At a quadcopter's tail, this holder carries a T-shaped receiver antenna whose bar lies across the craft in two 5 mm holes. It grips two 6 mm knurled posts at y ±10.4; take the point midway between them, on top of the main plate, as datum. The plate ends 3.5 mm behind the posts, and the bar should hang at least 15 mm clear of that edge. The ground is 15 mm below the datum, folded arms lie beyond y ±26, and the knurl at each post's foot is 5 mm high. The load is a few grams, outdoors, for 1,000 craft a year.

Holes that run across the craft, on fingers that hang below the plate, would need a mould with side cores. Printing in PA12 powder makes the shape without tooling or supports, and nylon is enough for a few grams.

Two rings, 3 mm high with 5.9 mm bores, press onto the knurled feet of the posts, so no screws are needed. A bridge joins them and keeps the fingers parallel. Each finger is 4.6 mm wide and 3 mm thick and runs straight back over the plate's edge before it drops to its eye. The eyes lie 24.4 mm behind the posts, which puts the bar about 18 mm clear of the plate. They have at least 2 mm of wall and end 9.4 mm below the datum, above the ground. The fingers stay within y ±13.6, well inside the folded arms.

The model, in CadQuery:

```python
"""Antenna holder. Grips the feet of the tail posts; two fingers carry the receiver's T antenna in hanging eyes."""

import cadquery as cq

LEAD_IN = 0.3
TAIL_POST = (-103, 10.4)
RING_D = 8.2
RING_BORE = 5.9  # the posts' knurls bite into it
HOLDER_T, FINGER_IN, FINGER_OUT = 3, 9, 13.6
FLARE_X, BRIDGE_X, BRIDGE_HALF = -11.5, 3.8, 4
EYE = [(-26.4, HOLDER_T), (-29.7, -4.8), (-27, -9.4), (-21.4, -9.4), (-17.1, 0)]
EYE_CENTRE, EYE_D = (-24.4, -4.2), 5  # for the bar of a T antenna; one over 53 long is taken out before the rear arms fold


def pair(x, y):
    return [(x, y), (x, -y)]


def both_halves(left, *on_axis):
    return [*left, *on_axis, *[(x, -y) for x, y in reversed(left)]]


y, tip, bottom = TAIL_POST[1], EYE[1][0] - 1, EYE[2][1]

side = (
    cq.Workplane("XZ")
    .polyline([*EYE, (RING_D, 0), (RING_D, HOLDER_T)]).close()
    .moveTo(*EYE_CENTRE).circle(EYE_D / 2)
    .extrude(2 * FINGER_OUT, both=True)
)
rings = cq.Workplane("XY").pushPoints(pair(0, y)).circle(RING_D / 2).extrude(HOLDER_T)

holder = (
    cq.Workplane("XY", origin=(0, 0, bottom))
    .polyline(both_halves([(BRIDGE_X, y), (0, FINGER_OUT), (tip, FINGER_OUT), (tip, FINGER_IN),
                           (FLARE_X, FINGER_IN), (0, BRIDGE_HALF)])).close()
    .extrude(HOLDER_T - bottom)
    .intersect(side)
    .union(rings)
    .faces(">Z").workplane(origin=(0, 0, 0))
    .pushPoints(pair(0, y)).hole(RING_BORE)
)
holder = holder.faces(">Z").edges(cq.selectors.RadiusNthSelector(0)).chamfer(LEAD_IN)

result = holder
```
